An electrolyzer stack's cells stand on this plate, which takes the pull of twelve tie rods; we need 100 a year. From the middle of its top face, rods in 26 mm sleeves pass at x = ±130, y = 0 and ±65, and at y = ±107, x = 0 and ±77, each pulling 34.6 kN (41.5 warm) through a 50 mm square nut that must not turn, nor drop when slack, on an M5 screw 17.5 mm off the rod in x and y; 6 mm guide pins stand at (104, 60) and (−104, −45), feet meet it at y = ±135 with M16 bolts at x = ±105, 25 mm down, and x = ±38.5, 12 mm down, and an M8 screw earths it. Above lie a 3 mm insulator and a 285 V collector that comes within 2 mm of the sleeves at x = −130 and touches the pins; creepage must reach 6.3 mm, in damp air at 5 to 80 °C.

The plate must carry the rods' pull to the cells, lock the nuts and keep its distance from live metal. It is milled from 316L, whose bearing faces need no coating in damp air.

Bending sets the 40 mm thickness. When warm, the stress round the rod holes is estimated at 160 MPa against a yield of 180, still to be confirmed by a strain test; at 35 mm it would be 160 × (40/35)² = 209 MPa. The nut pockets are therefore only 6 mm deep, with full thickness left between them. At 50.5 mm square they stop the nuts from turning.

Rod holes of 26.5 mm let the sleeves through. Round the pins and the three rods at x = −130, the top face is bored back by 4 mm, to 15 and 35 mm across. At a pin, creepage would otherwise be just the insulator's 3 mm; now it is 3 + 4 = 7 mm. The pin holes are 14 mm deep, so 10 mm still grips each pin.

The part in CadQuery (millimetres):

```python
"""Bottom plate. The rods bend it over the cells, so it keeps its full thickness between the pockets.
The origin is the middle of its underside, 40 below the top face; FOOT_H, BASE_Z and the z of FOOT_BOLTS are heights above the floor."""

import cadquery as cq
from math import copysign

M5 = (5, 0.8)
M8 = (8, 1.25)
M16 = (16, 2)
DRILL_PAST = 3  # pitches of core hole under a blind thread
DEBURR = 0.4
ROD_X, ROD_Y = 130, 107
ROD_PITCH_X, ROD_PITCH_Y = 77, 65
END_RODS = [(side * ROD_X, k * ROD_PITCH_Y) for side in (-1, 1) for k in (-1, 0, 1)]
SIDE_RODS = [(k * ROD_PITCH_X, side * ROD_Y) for side in (-1, 1) for k in (-1, 0, 1)]
RODS = END_RODS + SIDE_RODS
ROD_HOLE = 26.5
FOOT_H = 92
FOOT_TAP = 28
FOOT_BOLTS = [(side * x, z) for x, z in ((105, 67), (ROD_PITCH_X / 2, 80)) for side in (-1, 1)]
BASE_L, BASE_W, BASE_T, BASE_CORNER = 312, 270, 40, 12
POCKET_W, POCKET_R, POCKET_DEPTH, POCKET_MOUTH = 50.5, 9, 6, 40
KEEPER_AT = 17.5
KEEPER_TAP = 12
KEEPERS = [(x - copysign(KEEPER_AT, x), y - copysign(KEEPER_AT, y)) for x, y in RODS]
EARTH_TAP = 18
EARTH_Y = ROD_PITCH_Y / 2
CREEP_DEPTH = 4
CREEP_ROD_BORE = 35
CREEP_GUIDE_BORE = 15
TAB_RODS = [(x, y) for x, y in END_RODS if x < 0]
GUIDE_HOLE = 6.2
GUIDE_SEAT = 14
GUIDES = [(104, 60), (-104, -45)]  # uneven, so that a layer fits one way only
BASE_Z = FOOT_H - BASE_T


def tapped_hole(at, thread, depth):
    """A blind thread with its core hole, at each point of a workplane that faces into the plate."""
    d, pitch = thread
    core = round(d - pitch, 1)
    return at.circle(d / 2).extrude(depth).union(at.circle(core / 2).extrude(depth + DRILL_PAST * pitch))


def is_deburred(edge):
    """The edges of the lowest and the highest face, and those of the pocket mouths on the sides."""
    c = edge.Center()
    on_side = max(abs(c.x) - BASE_L / 2, abs(c.y) - BASE_W / 2) > -0.1
    return c.z < DEBURR or c.z > BASE_T - DEBURR or (on_side and c.z < POCKET_DEPTH + DEBURR)


plate = (
    cq.Workplane("XY")
    .box(BASE_L, BASE_W, BASE_T, centered=(True, True, False))
    .edges("|Z")
    .chamfer(BASE_CORNER)
)

# pockets that keep the anchor nuts from turning, open to the edge
pockets = (
    cq.Workplane("XY")
    .pushPoints(RODS)
    .rect(POCKET_W, POCKET_W)
    .extrude(POCKET_DEPTH)
    .edges("|Z")
    .fillet(POCKET_R)
)
end_mouths = (
    cq.Workplane("XY")
    .rarray(BASE_L, ROD_PITCH_Y, 2, 3)
    .rect(POCKET_MOUTH, POCKET_MOUTH)
    .extrude(POCKET_DEPTH)
)
side_mouths = (
    cq.Workplane("XY")
    .rarray(ROD_PITCH_X, BASE_W, 3, 2)
    .rect(POCKET_MOUTH, POCKET_MOUTH)
    .extrude(POCKET_DEPTH)
)
plate = plate.cut(pockets).cut(end_mouths).cut(side_mouths)
plate = plate.edges().filter(is_deburred).chamfer(DEBURR)

# The creepage bores set this earthed plate back from the insulator, round the guide pins and the three rods at x = -130.
plate = (
    plate.copyWorkplane(cq.Workplane("XY", origin=(0, 0, BASE_T)))
    .pushPoints(RODS)
    .hole(ROD_HOLE)
    .pushPoints(TAB_RODS)
    .hole(CREEP_ROD_BORE, CREEP_DEPTH)
    .pushPoints(GUIDES)
    .hole(CREEP_GUIDE_BORE, CREEP_DEPTH)
    .pushPoints(GUIDES)
    .hole(GUIDE_HOLE, GUIDE_SEAT)
)

keeper_holes = tapped_hole(
    cq.Workplane("XY", origin=(0, 0, POCKET_DEPTH)).pushPoints(KEEPERS), M5, KEEPER_TAP
)
foot_holes = tapped_hole(
    cq.Workplane("XZ", origin=(0, BASE_W / 2, 0)).pushPoints([(x, z - BASE_Z) for x, z in FOOT_BOLTS]),
    M16,
    FOOT_TAP,
)
earth_hole = tapped_hole(
    cq.Workplane("ZY", origin=(BASE_L / 2, EARTH_Y, BASE_T / 2)), M8, EARTH_TAP
)

result = plate.cut(keeper_holes).cut(foot_holes).cut(foot_holes.mirror("XZ")).cut(earth_hole)
```
